- Battery door at the tail of a toy quadcopter, opened with one thumb and no tools, at about 5 N. It also lets warm air out.
- Datum: body centre; tail at +y, z up; mm.
- Opening: body edges at y 22.5; the hatch may reach y 27.5, and z from -12.5 to 11.
- Hinge along x at y 24.7, z -9.6: a fixed bar of radius 1.4 spans x ±14.2, with a 1.0 pin standing out of each end to x ±16.3. It must swing 120° and then rest on stops on the bar.
- Two fixed catches at the top, from x ±3.0 to ±4.2: lower edges z 6.0, faces toward the nose at y 20.3, leaning 20°.
- Battery: rear face y 23, z -7.45 to 2.05, 13 g. A foam pad at its front end, squeezed from 2.5 to 1.7 mm, pushes it toward the door. The door keeps it from sliding back.
- 100,000 doors a year, each opened after every flight.

A door used after every flight needs a latch that bends thousands of times, so door and spring are one injection moulding in PP.

The latch is a hairpin 5.6 mm wide and 1 mm thick, set in a notch of the door. Its free leg carries a thumb grip and a bar with a barb on each side. Pressing the grip turns the leg 18°, which drops the barbs about 1.4 mm, past their 0.9 mm hold. If the 4 mm bend took all of it, the skin would strain about 4%, which suits PP better than a stiff plastic. The barbs lean 20° like the catches, so a pull tightens them.

Two ears at the lower corners turn on the pins with 0.1 mm of play all round. A low rib inside reaches to y 23 and holds the battery. Seven slanted slots let air out.

The part in CadQuery (millimetres):

```python
"""Hatch."""

from math import cos, radians, sin, tan
import cadquery as cq

WALL = 1.0
PLATE = 1.1
DRAFT, FINE_DRAFT = 1.0, 0.7  # on walls; on bosses and ribs
PLAY = 0.1
NOSE = 24.7
TAIL = 22.5
CROWN = 17
LAND = 0.5  # blunt edge of the hatch
VENT_W = 1.2
HATCH_Y, HATCH_W, HATCH_H, HATCH_BACK_W, HATCH_BACK_H = TAIL + PLAY, 32.6, 19.2, 30.4, 16.2
HINGE_Z = -9.6
KNUCKLE_R = 1.4
EAR_R = 2
EAR_X = 14.4
PIVOT_D = 1
GRIP_W = 9.2
GRIP_SLIT = 1.15
GRIP_Z = 9.1
GRIP_RIDGE = 1.2
LOUVRES, LOUVRE_PITCH, LOUVRE_L, LOUVRE_LEAN, LOUVRE_Z = 7, 3.2, 6, 25, -3.4
LATCH_W, LATCH_T, LATCH_R, LATCH_Y, LATCH_Z, LATCH_RISE = 5.6, 1, 0.9, 17.4, 4.5, 17  # hairpin spring: its bend and the rise of its free leg
BARB_W = 8.4
BARB_Y = 20.15
BARB_Z = 6.9
BARB_H = 1.45
BARB_LEAN = 20  # the barbs' faces lean less than square to the line from the bend, so a pull draws them tighter
CELL_L = 38
BAY_FRONT = -16.7
FOAM_SQUEEZED = 1.7
CELL_Y = BAY_FRONT + FOAM_SQUEEZED


def slope(angle):
    return tan(radians(angle))


def polar(r, angle):
    return r * cos(radians(angle)), r * sin(radians(angle))


def block(xs, ys, zs):
    """A box between two values of each coordinate."""
    size = [abs(b - a) for a, b in (xs, ys, zs)]
    return cq.Workplane().box(*size).translate(tuple(sum(v) / 2 for v in (xs, ys, zs)))


def across(points, half):
    """A polygon in y and z, extruded to both sides of x = 0."""
    return cq.Workplane("YZ", origin=(-half, 0, 0)).polyline(points).close().extrude(2 * half)


def hatch_plate(planes, inset):
    """The hatch's outline, inset from its bevelled sides, lofted through the planes."""
    outlines = []
    for y in planes:
        k = max(y - HATCH_Y - LAND, 0) / (NOSE - HATCH_Y - LAND)
        outline = (
            cq.Sketch()
            .rect(HATCH_W + k * (HATCH_BACK_W - HATCH_W) - 2 * inset, HATCH_H + k * (HATCH_BACK_H - HATCH_H) - 2 * inset)
            .vertices()
            .fillet(2 - inset)
        )
        outlines.append(outline.moved(cq.Location(cq.Vector(0, 0, -y))))
    return cq.Workplane("XZ").placeSketch(*outlines).loft(ruled=True)


def hairpin(r, end):
    """All that lies within r of the latch's bend and its two legs, back to y = end."""
    y, z = polar(r, 90 + LATCH_RISE)
    return (
        cq.Workplane("YZ", origin=(-LATCH_W, 0, 0))
        .moveTo(LATCH_Y + y, LATCH_Z + z)
        .threePointArc((LATCH_Y - r, LATCH_Z), (LATCH_Y, LATCH_Z - r))
        .lineTo(end, LATCH_Z - r - (end - LATCH_Y) * slope(DRAFT))
        .lineTo(end, LATCH_Z + z + (end - LATCH_Y - y) * slope(LATCH_RISE))
        .close()
        .extrude(2 * LATCH_W)
    )


def barb(front, half):
    """The latch's bar, from y = front to its catching face; its back slopes to clear the catches as the hatch swings."""
    foot = BARB_Z - BARB_H
    return across([(BARB_Y + BARB_H * slope(BARB_LEAN), foot), (BARB_Y, BARB_Z), (BARB_Y - 0.2, BARB_Z - 0.05), (front, foot + 0.25), (front, foot)], half)


inner = NOSE - PLATE
hatch = hatch_plate((HATCH_Y, HATCH_Y + LAND, NOSE), 0).faces(">Y").edges().fillet(0.8)
hatch = hatch.cut(hatch_plate((HATCH_Y, inner), 1.5))
hatch = hatch.cut(block((-EAR_X, EAR_X), (HATCH_Y, NOSE), (-CROWN, HINGE_Z + KNUCKLE_R + 2 * PLAY)))

# Hinge ears
ear_end = NOSE + EAR_R + 1
ear_draft = (ear_end - HATCH_Y) * slope(DRAFT)
ear_sides = [(EAR_X, HATCH_Y), (HATCH_W / 2, HATCH_Y), (HATCH_W / 2 - ear_draft, ear_end), (EAR_X + ear_draft, ear_end)]
ear_profile = [(HATCH_Y, HINGE_Z), (NOSE, HINGE_Z), (NOSE, HINGE_Z + EAR_R), (inner, HINGE_Z + 3.4), (HATCH_Y, HINGE_Z + 3.4)]
ear = (
    cq.Workplane("YZ", origin=(EAR_X - 1, 0, 0))
    .polyline(ear_profile)
    .close()
    .extrude(HATCH_W / 2 - EAR_X + 2)
    .union(cq.Workplane("YZ", origin=(EAR_X - 1, NOSE, HINGE_Z)).circle(EAR_R).extrude(HATCH_W / 2 - EAR_X + 2))
    .intersect(cq.Workplane("XY", origin=(0, 0, -CROWN)).polyline(ear_sides).close().extrude(2 * CROWN))
)
hatch = hatch.union(ear).union(ear.mirror("YZ"))
hatch = hatch.cut(cq.Workplane("YZ", origin=(-HATCH_W / 2, NOSE, HINGE_Z)).circle(PIVOT_D / 2 + PLAY).extrude(HATCH_W))

# Hairpin latch in a notch of the hatch
hatch = hatch.cut(block((-GRIP_W / 2 - GRIP_SLIT, GRIP_W / 2 + GRIP_SLIT), (HATCH_Y, NOSE), (LATCH_Z - LATCH_R - 0.3, CROWN)))
latch = (
    cq.Workplane("XZ", origin=(0, NOSE, 0))
    .rect(LATCH_W + 0.1, 2 * CROWN)
    .extrude(NOSE - LATCH_Y + 2 * LATCH_T + LATCH_R, taper=FINE_DRAFT)
    .intersect(hairpin(LATCH_R + LATCH_T, NOSE))
    .cut(hairpin(LATCH_R, NOSE).cut(barb(LATCH_Y - LATCH_R, LATCH_W)))
    .union(barb(BARB_Y - 1.65, BARB_W / 2))
)
hatch = hatch.union(latch)

# Thumb grip on the latch's free end, between two slits
grip = [(HATCH_Y + PLAY, GRIP_Z - 1.3), (NOSE, GRIP_Z - 1.35), (NOSE, GRIP_Z + GRIP_RIDGE), (NOSE - 0.8, GRIP_Z + GRIP_RIDGE), (NOSE - 1, GRIP_Z + 0.05), (HATCH_Y + PLAY, GRIP_Z)]
hatch = hatch.union(across(grip, GRIP_W / 2))

# Rib that holds the battery on its pad
rib = cq.Workplane("XZ", origin=(-1, inner, 0.6)).rect(8, WALL + 0.1).extrude(inner - CELL_Y - CELL_L, taper=DRAFT)
hatch = hatch.union(rib)

louvres = (
    cq.Workplane("XZ", origin=(0, NOSE, LOUVRE_Z))
    .rarray(LOUVRE_PITCH, 1, LOUVRES, 1)
    .slot2D(LOUVRE_L, VENT_W, 90 + LOUVRE_LEAN)
    .extrude(PLATE)
)
hatch = hatch.cut(louvres)

result = hatch
```
